- One of two rods that keep a cylinder's tool plate from turning. They stand 18.4 from the axis on opposite sides.
- Datum: the plate's back face; distances run toward the cylinder.
- The plate has an 8 H7 seat, 3.5 deep, then a 2.1 web. An M4 x 8 screw comes through the web and pulls the rod in. The rod may not shift in its seat.
- It slides in an oil-filled bronze bush, 6 H7 and 10 long, which lies at 5.8 to 15.8 retracted and 45.8 to 55.8 extended. It must never leave the bush.
- Behind the bush is a blind 7 mm channel; its bottom comes as near as 60.9.
- 0.4 N m on the plate, shared by both rods, at full reach.
- Indoors, unoiled. 10,000 a year.

The rod needs a thick end for its seat and a thin, smooth shank. Turned from 9 mm bar, the shank would lose about 56 per cent of its section as chips. At 10,000 a year I have it cold headed in 304 stainless with its collar, then ground and polished.

The collar is 8.02 across, 0.02 tight in its seat, so the rod cannot shift and does not spin while its screw is tightened. It is 4 long and stands 0.5 out of the plate.

The shank is 5.94, which gives 0.06 of play. Of the 63 mm length, 59.5 stands out: 3.7 past the bush when extended, and 1.4 short of the channel's bottom at worst.

Each rod takes 0.4 / (2 × 0.0184) = 11 N, 45 from the collar. Where the M4 thread hollows the shank, that gives 11 × 45 / 16.3 mm³ = 30 MPa. A 0.6 chamfer leads the free end into its bush.

CAD program (build123d, mm):

```python
"""Guide rod. The free end is z = 0."""

from math import radians, tan
from build123d import *

EDGE, FINE_EDGE = 0.3, 0.15  # broken edges and lead-ins
PITCH = {4: 0.7, 5: 0.8, 6: 1.0}
DRILL_POINT = 140
GUIDE_SCREW = 4
COLLAR_SEAT_D = 8  # H7 seat for a guide rod's collar
COLLAR_SEAT_DEPTH = 3.5
GUIDE_NOMINAL = 6
GUIDE_D = GUIDE_NOMINAL - 0.06
GUIDE_LENGTH = 63
COLLAR_D, COLLAR_LENGTH = COLLAR_SEAT_D + 0.02, COLLAR_SEAT_DEPTH + 0.5  # pressed into the plate, and shows as a ring on its back
COLLAR_FROM = GUIDE_LENGTH - COLLAR_LENGTH
GUIDE_TAPPED, GUIDE_DRILLED = 7.2, 9.3
ON_BASE = (Align.CENTER, Align.CENTER, Align.MIN)


def core_d(thread):
    return thread - PITCH[thread]


def point_length(d):
    return d / 2 / tan(radians(DRILL_POINT / 2))


def half_section(*points):
    """A turned shape's half section from (radius, z) corners."""
    with BuildSketch(Plane.XZ) as section:
        Polygon(*points, align=None)
    return section.sketch


def drilled(d, depth):
    """Half section of a drilled hole that runs down from z = 0."""
    return [(d / 2, -depth), (0, -depth - point_length(d)), (0, 0)]


def tapped_hole(thread, tapped, depth, sink=FINE_EDGE):
    """A countersunk blind thread that runs down from z = 0."""
    r, core = thread / 2, core_d(thread)
    with BuildPart() as hole:
        revolve(half_section((r + sink, 0), (r, -sink), (r, -tapped), (core / 2, -tapped), *drilled(core, depth)), Axis.Z)
    return hole.part


def rims(part, z, *diameters):
    """The full circles of those diameters at height z."""
    circles = part.edges().filter_by(GeomType.CIRCLE).filter_by_position(Axis.Z, z - 0.01, z + 0.01)
    return [e for e in circles if e.is_closed and any(abs(2 * e.radius - d) < 0.01 for d in diameters)]


with BuildPart() as rod:
    Cylinder(GUIDE_D / 2, GUIDE_LENGTH, align=ON_BASE)
    with Locations((0, 0, COLLAR_FROM)):
        Cylinder(COLLAR_D / 2, COLLAR_LENGTH, align=ON_BASE)
    chamfer(rims(rod, 0, GUIDE_D), 2 * EDGE)
    chamfer(rims(rod, GUIDE_LENGTH, COLLAR_D), EDGE)
    fillet(rims(rod, COLLAR_FROM, GUIDE_D, COLLAR_D), EDGE)
    with Locations((0, 0, GUIDE_LENGTH)):
        add(tapped_hole(GUIDE_SCREW, GUIDE_TAPPED, GUIDE_DRILLED), mode=Mode.SUBTRACT)

result = rod.part
```
